This hollow vertical shaft carries a robot arm in vacuum on a motor's hub and lets a second shaft, 36 mm thick, turn inside it. Above the hub's top face, which has a 62 mm recess 2 mm deep, six M4 threads on a 73 mm circle, the first at 30 degrees, and a 4 mm dowel at 0 degrees and 36.5 mm radius, a fixed lid begins at 12 mm with a 64 mm hole to pass; the arm sits at 153 mm in a 60 mm bore 14 mm deep, held by four M4 on a 50 mm circle at 30, 150, 210 and 330 degrees with a 4 mm dowel at 0, and just below its seat a 30 × 42 × 7 bearing steadies the inner shaft and must be free to slide 0.5 mm. The arm brings 23 N m of tilt and 18 N m of torque; 300 are made a year.

Tilt at the arm is magnified by its 900 mm reach, so stiffness rules. A 60 × 52 mm tube of 304 bends by 23,000 × 148 / (193,000 × 277,000) = 0.064 mrad, which is 0.06 mm at the wafer. Aluminium would give almost three times that. The stress is only 2.5 MPa.

The outside, just under 60 mm, clears the lid's hole by 2 mm and fits the arm's bore. At the foot an 84 mm flange, 5 mm thick, takes the six screws; with 4 mm heads it ends 3 mm under the lid. A short spigot centres it in the hub.

The last 22 mm are thick-walled, to hold the arm's blind threads and dowel beside the bearing. The bearing's seat is 8 mm deep for a 7 mm ring, so the ring can slide. It is bored in one chucking with the outside, and the pilot is turned afterwards in soft jaws.

The part in OpenSCAD (millimetres):

```openscad
// Outer shaft, upright as fitted; the hub's top face lies at z = 90.

$fn = 96;

M4_PITCH = 0.7;
M4_CLEARANCE = 4.5;
PILOT_PLAY = 0.04;
LEAD_IN = 0.4;
DOWEL_PRESS_D = 3.97;
DOWEL_SLIP_D = 4.03;
DOWEL_HOLE_L = 7;
CLAMP_GAP = 0.3;
ARM_DROP = 17;
HUB_SEAT_Z = -34;  // the shaft's top face, measured from the arm's top face
HUB_BORE = 38.5;   // the bore below the bearing
OUTER_PCD = 50;
OUTER_ANGLES = [30, 150, 210, 330];
RING_T = 18;
RING_DROP = 85;
RING_DISH = 10;
HOUSING_H = 100;
HUB_TOP = 90;
HUB_PILOT_D = 62;
HUB_PILOT = 2;
DISC_BORE = 84;
OUTER_SHAFT_D = 60;
OUTER_SHAFT_BORE = 52;
OUTER_FLANGE_T = 5;
OUTER_FLANGE_PCD = 73;
SHAFT_END_L = 22;
STEADY_BEARING = [30, 42, 7];
STEADY_FLOAT = 0.5;
LID_T = 12;
BOTTOM_T = 10;
CUP_FLANGE_T = 14;
BELLOWS_FLANGE_T = 10;
BELLOWS_L = 73;
BELLOWS_PILOT = 2;
FOOT_H = 10;
BASE_T = 8;
BAY_H = 156;
NUT_FLANGE_T = 10;
NUT_GAP = 16;
LIFT_SPIGOT_H = 10;
BASE_TOP = FOOT_H + BASE_T;
DECK_Z = BASE_TOP + BAY_H;
SHOULDER_Z = DECK_Z + LIFT_SPIGOT_H;
CUP_Z = SHOULDER_Z + NUT_GAP + NUT_FLANGE_T;
MODULE_Z = CUP_Z + CUP_FLANGE_T + BOTTOM_T + HOUSING_H;
BELLOWS_Z = MODULE_Z + HOUSING_H + LID_T - BELLOWS_PILOT + BELLOWS_FLANGE_T;
RING_Z = BELLOWS_Z + BELLOWS_L + BELLOWS_FLANGE_T - BELLOWS_PILOT - RING_DISH;
TOP = RING_Z + RING_T + RING_DROP;
OUTER_SHAFT_TOP = TOP - ARM_DROP + HUB_SEAT_Z - MODULE_Z;
STEADY_Z = OUTER_SHAFT_TOP - STEADY_FLOAT - STEADY_BEARING[2];
eps = 0.01;

// Chamfers the outer corners of a counterclockwise outline.
function chamfered(points, edge = LEAD_IN) =
    let (n = len(points))
    [for (i = [0 : n - 1])
        let (a = points[(i + n - 1) % n], b = points[i], c = points[(i + 1) % n])
        each cross(b - a, c - b) > 0
            ? [b + edge * (a - b) / norm(a - b), b + edge * (c - b) / norm(c - b)]
            : [b]];

// Holes down from a face at z, open at both ends if through.
module bore(z, pcd, angles, d, depth, through = false) {
    low = through ? eps : 0;
    for (angle = angles)
        rotate([0, 0, angle])
            translate([pcd / 2, 0, z - depth - low])
                cylinder(d = d, h = depth + low + eps);
}

// A blind thread at its major diameter, with the tap drill's run-out behind it.
module tap(z, pcd, angles, m, pitch, depth) {
    bore(z, pcd, angles, m, depth);
    bore(z, pcd, angles, m - pitch, depth + 1.6 * pitch);
}

OUTER_FLANGE_ANGLES = [for (k = [0 : 5]) 30 + 60 * k];

start = HUB_TOP - HUB_PILOT + CLAMP_GAP;
top = OUTER_SHAFT_TOP;
flange = HUB_TOP + OUTER_FLANGE_T;
pilot_r = (HUB_PILOT_D - PILOT_PLAY) / 2;
shaft_r = (OUTER_SHAFT_D - PILOT_PLAY) / 2;
bearing_seat = STEADY_Z - STEADY_FLOAT;

difference() {
    rotate_extrude($fn = 192)
        polygon(chamfered([
            [pilot_r, start],
            [pilot_r, HUB_TOP],
            [DISC_BORE / 2, HUB_TOP],
            [DISC_BORE / 2, flange],
            [shaft_r, flange],
            [shaft_r, top],
            [STEADY_BEARING[1] / 2, top],
            [STEADY_BEARING[1] / 2, bearing_seat],
            [HUB_BORE / 2, bearing_seat],
            [HUB_BORE / 2, top - SHAFT_END_L],
            [OUTER_SHAFT_BORE / 2, top - SHAFT_END_L],
            [OUTER_SHAFT_BORE / 2, start]
        ]));

    bore(flange, OUTER_FLANGE_PCD, OUTER_FLANGE_ANGLES, M4_CLEARANCE, OUTER_FLANGE_T, through = true);
    bore(flange, OUTER_FLANGE_PCD, [0], DOWEL_SLIP_D, OUTER_FLANGE_T, through = true);
    tap(top, OUTER_PCD, OUTER_ANGLES, 4, M4_PITCH, 10);
    bore(top, OUTER_PCD, [0], DOWEL_PRESS_D, DOWEL_HOLE_L);
}
```
